The front of a 278 mm tall screw module needs a cover that keeps fingers and glue off the screw. Depths count from the module's back. The cover is fixed to two bearing blocks, 64 mm wide, whose front faces lie at 53 mm; they have M3 threads at ±22 mm, 6 and 245.5 mm above the module's foot. A moving slider passes behind it at 52 mm, and the gun's plate passes in front at 58 mm. A dark rubber strip, 25 mm wide and 1 mm thick, is to lie flush in its face. The same section must also serve as a 788 mm cover elsewhere on the machine, where a rubber lip 1.5 mm thick laps 6 mm behind its long edge. This place takes 40 a year.

Only 5 mm lies between the bearing blocks and the moving gun plate, and nothing may stand proud. A section 3 mm thick leaves 2 mm in front. Countersunk M3 screws keep their heads within it.

The form is constant along its length and serves two covers, so I use a 6063 profile, sawn to 278 mm, drilled and countersunk. It is 64 mm wide, like the blocks that back it.

A recess 25.4 mm wide and 1 mm deep takes the rubber strip with 0.2 mm free on each side. The rear edges are stepped back by 1.5 mm over a width of 6 mm. That step seats the lip on the longer cover; here it stays empty. The cover is painted before the strip is glued in.

The cover alone does not keep fingers off the screw. The slider needs a way out on each side, and between the cover's edge and the module's side wall, which ends at 44 mm, a slot over 13 mm wide stays open. The screw turns some 30 mm behind it, where ISO 13857 asks for 120 mm. A wider cover would still leave the slider's 9 mm slot, so the machine may run only inside the line's guard, with a door switch that cuts the drives. That guard is part of the line, so I ask its designer to enclose the whole machine, with no opening wider than 20 mm and each at least 120 mm from anything that moves.

The model, in FreeCAD:

```python
"""Z cover: y runs back from its face, which lies 56 mm from the module's back; z runs up from the module's foot."""

import FreeCAD as App
import Part
from FreeCAD import Vector

PY = Vector(0, 1, 0)
PZ = Vector(0, 0, 1)
CLEARANCE = {3: 3.4, 4: 4.5, 5: 5.5, 6: 6.6, 8: 9.0}  # ISO 273, medium


def pair(u, v):
    return [(-u, v), (u, v)]


def on_y(y, xz):
    return [Vector(x, y, z) for x, z in xz]


def mirrored(half):
    """An outline that is symmetric about u = 0, from its right half."""
    return [*half, *[(-u, v) for u, v in reversed(half)]]


COVER_W, COVER_T, STRIP_W, STRIP_T = 64, 3, 25, 1
COVER_SCREW = 22
LIP_T = 1.5
LIP_LAP = 6
Z_L = 278
FOOT_BLOCK_T = 12
HEAD_BLOCK_Z = 237
HEAD_BLOCK_T = 17
FOOT_BLOCK_SCREWS, HEAD_BLOCK_SCREWS = pair(14, FOOT_BLOCK_T / 2), pair(27, HEAD_BLOCK_Z + HEAD_BLOCK_T / 2)
Z_COVER_SCREWS = [*pair(COVER_SCREW, FOOT_BLOCK_SCREWS[0][1]), *pair(COVER_SCREW, HEAD_BLOCK_SCREWS[0][1])]


def extrude_z(xy, z0, z1):
    points = [Vector(x, y, z0) for x, y in xy]
    return Part.Face(Part.makePolygon(points + points[:1])).extrude(PZ * (z1 - z0))


def drilled(shape, points, into, d, depth):
    return shape.cut([Part.makeCylinder(d / 2, depth, point, into) for point in points])


def countersunk(shape, points, into, size, depth):
    shape = drilled(shape, points, into, CLEARANCE[size], depth)
    head = 2.24 * size + 0.1  # ISO 10642
    return shape.cut([Part.makeCone(head / 2, CLEARANCE[size] / 2, (head - CLEARANCE[size]) / 2, point, into)
                      for point in points])


COVER_SECTION = mirrored([(STRIP_W / 2 + 0.2, STRIP_T), (STRIP_W / 2 + 0.2, 0), (COVER_W / 2, 0), (COVER_W / 2, COVER_T - LIP_T),
                          (COVER_W / 2 - LIP_LAP, COVER_T - LIP_T), (COVER_W / 2 - LIP_LAP, COVER_T)])


def make_z_cover():
    cover = extrude_z(COVER_SECTION, 0, Z_L)
    return countersunk(cover, on_y(0, Z_COVER_SCREWS), PY, 3, COVER_T)  # the gun plate passes over them


result = make_z_cover()
Part.show(result)
```
